This is the upper right side beam of a camera gantry frame. Lengths are from its middle, positive to the rear; 10 a year.

- It fits between two legs 1980 apart, with upright slots (mouth 8.2, lip 4.5, chamber 20 wide) and key access 40 apart vertically.
- Linear rail on top: M6 threads in its base at 0, ±400 and ±800. It must be set sideways by about 0.5 mm and tightened while a belt and a bridge cover it from above.
- Post below: 40 square, with one M8 thread in its upper end, at -480.
- Three tray arms on the outer face, 60 below the beam's top, at -50, 450 and 950. Each brings an M8 button-head screw, its head 4.5 off the arm's end, to be tightened from inside the frame.
- A diagonal (M6, underneath at 208), a corner bracket (M8, inner face at 970) and light brackets (M5, outer face) also fix to it.
- Load: 100 N rolling along the rail. A dip under 1 mm is wanted.

I take 40 x 80 slotted profile in 6063-T6, upright; its slots also take the diagonal and the brackets. With about 79 cm⁴, 100 N at mid-span bends it by 100 x 1980³ / (48 x 70,000 x 790,000) = 0.3 mm.

The rail can only be screwed from below. Five 11 mm holes open the lower half of the beam, so each M6 head passes up into the middle chamber and seats on its upper floor. The holes above are 7 mm, which lets the rail shift by 0.5 mm each way.

The post's screw works the other way. A 13.5 mm hole from the top lets its head down to the chamber's lower floor, with 9 mm clearance below.

The arms' screw heads slide into the lower outer slot. Three 7 mm holes from the inner face let the key through to them.

Both ends have two cores tapped M8, 24 deep, for the screws that hook into the legs.

The part in FreeCAD (millimetres):

```python
"""Tray beam, about its middle: Z runs to the rear, Y up, and X into the frame."""

import FreeCAD as App
import Part
from FreeCAD import Vector

CLEAR = {3: 3.4, 4: 4.5, 5: 5.5, 6: 6.6, 8: 9}
SINK = {3: 6, 5: 9.5, 6: 11, 8: 13.5}
CELL = 40
SLOT_MOUTH, SLOT_LIP, SLOT_WIDTH, SLOT_DEPTH, SLOT_FLOOR = 8.2, 4.5, 20, 12.25, 11.5
CORE, CORE_THREAD, PROFILE_WALL, VOID_FLOOR, KEY_HOLE = 6.8, 24, 2, 14, 7
DEPTH = 2140
SIDE_LENGTH = DEPTH - 4 * CELL
POST_Y = -480
ARM_YS = (-50, 450, 950)
SIDE_RAIL_HOLES, RAIL_SETTING = (-800, -400, 0, 400, 800), 1  # screwed from below, in holes so much wider than the screws
X, Y, Z = Vector(1, 0, 0), Vector(0, 1, 0), Vector(0, 0, 1)
SIGNS = (-1, 1)


def drill(part, places, d, depth):
    """Drill at places on faces, each a point and the direction out of the face."""
    holes = []
    for point, out in places:
        hole = Part.makeCylinder(d / 2, depth, point, out * -1)
        hole.rotate(point, out, 90)  # keeps the seam of an upright hole clear of the slot's lips
        holes.append(hole)
    return part.cut(holes)


def counterbore(part, places, size, sink, depth):
    part = drill(part, places, SINK[size], sink)
    return drill(part, places, CLEAR[size], depth)


def polygon(points):
    corners = [Vector(x, y, 0) for x, y in points]
    return Part.Face(Part.makePolygon(corners + corners[:1]))


def rounded_rectangle(width, height, radius, x=0, y=0):
    arcs = []
    for k, (i, j) in enumerate([(1, 1), (-1, 1), (-1, -1), (1, -1)]):
        centre = Vector(x + i * (width / 2 - radius), y + j * (height / 2 - radius), 0)
        arcs.append(Part.makeCircle(radius, centre, Z, 90 * k, 90 * k + 90))
    edges = []
    for k, arc in enumerate(arcs):
        edges += [Part.makeLine(arcs[k - 1].Vertexes[-1].Point, arc.Vertexes[0].Point), arc]
    return Part.Face(Part.Wire(edges))


def profile(cells):
    """The frame's section: one cell wide along X, one or two along Y."""
    half, cores = CELL / 2, [(0, (k - (cells - 1) / 2) * CELL) for k in range(cells)]
    side = [(SLOT_MOUTH / 2, 1), (SLOT_MOUTH / 2, -SLOT_LIP), (SLOT_WIDTH / 2, -SLOT_LIP), (SLOT_WIDTH / 2, (SLOT_WIDTH - SLOT_FLOOR) / 2 - SLOT_DEPTH), (SLOT_FLOOR / 2, -SLOT_DEPTH)]
    mouths = [(Vector(0, j * cells * half, 0), 90 - 90 * j) for j in SIGNS] + [(Vector(i * half, y, 0), -90 * i) for i in SIGNS for _, y in cores]
    void = half - SLOT_WIDTH / 2 - PROFILE_WALL

    slot = polygon(side[::-1] + [(-x, y) for x, y in side])
    openings = [slot.rotated(Vector(0, 0, 0), Z, angle).translated(point) for point, angle in mouths]
    for x, y in cores:
        openings.append(Part.Face(Part.Wire(Part.makeCircle(CORE / 2, Vector(x, y, 0)))))
    for i in SIGNS:
        for j in SIGNS:
            x = i * (CELL - void - PROFILE_WALL) / 2
            y = j * (cells * CELL - void - PROFILE_WALL) / 2
            openings.append(rounded_rectangle(void - PROFILE_WALL, void - PROFILE_WALL, 2, x, y))
    if cells == 2:
        quarter = [(half - PROFILE_WALL, void), (VOID_FLOOR / 2 + SLOT_DEPTH - void, void), (VOID_FLOOR / 2, SLOT_DEPTH)]
        upper = quarter + [(-x, y) for x, y in quarter[::-1]]
        openings.append(polygon(upper + [(-x, -y) for x, y in upper]))
    return rounded_rectangle(CELL, cells * CELL, 4).cut(openings).Faces[0]


def core_ends(cells, length, ends=SIGNS):
    """The mouths of a profile's cores; the profile lies about its middle, along Z."""
    return [(Vector(0, (k - (cells - 1) / 2) * CELL, end * length / 2), Z * end) for end in ends for k in range(cells)]


def member(cells, length, ends=SIGNS):
    part = profile(cells).translated(Z * (-length / 2)).extrude(Z * length)
    return drill(part, core_ends(cells, length, ends), 8, CORE_THREAD)


def make_side_beam():
    return member(2, SIDE_LENGTH)


POST_HOLE = (Vector(0, CELL, POST_Y), Y)
ARM_HOLES = [(Vector(CELL / 2, -CELL / 2, y), X) for y in ARM_YS]
RAIL_FIXINGS = [(Vector(0, -CELL, y), Y * -1) for y in SIDE_RAIL_HOLES]


def make_rail_beam():
    """A top side beam. It is opened from below for the rail's screws, so that the rail can be set with its belt and the bridge in place."""
    part = make_side_beam()
    part = drill(part, RAIL_FIXINGS, SINK[6], CELL)
    return drill(part, RAIL_FIXINGS, 6 + RAIL_SETTING, 2 * CELL)


part = make_rail_beam()
part = counterbore(part, [POST_HOLE], 8, CELL, 2 * CELL)
part = drill(part, ARM_HOLES, KEY_HOLE, CELL)

result = part
Part.show(result)
```
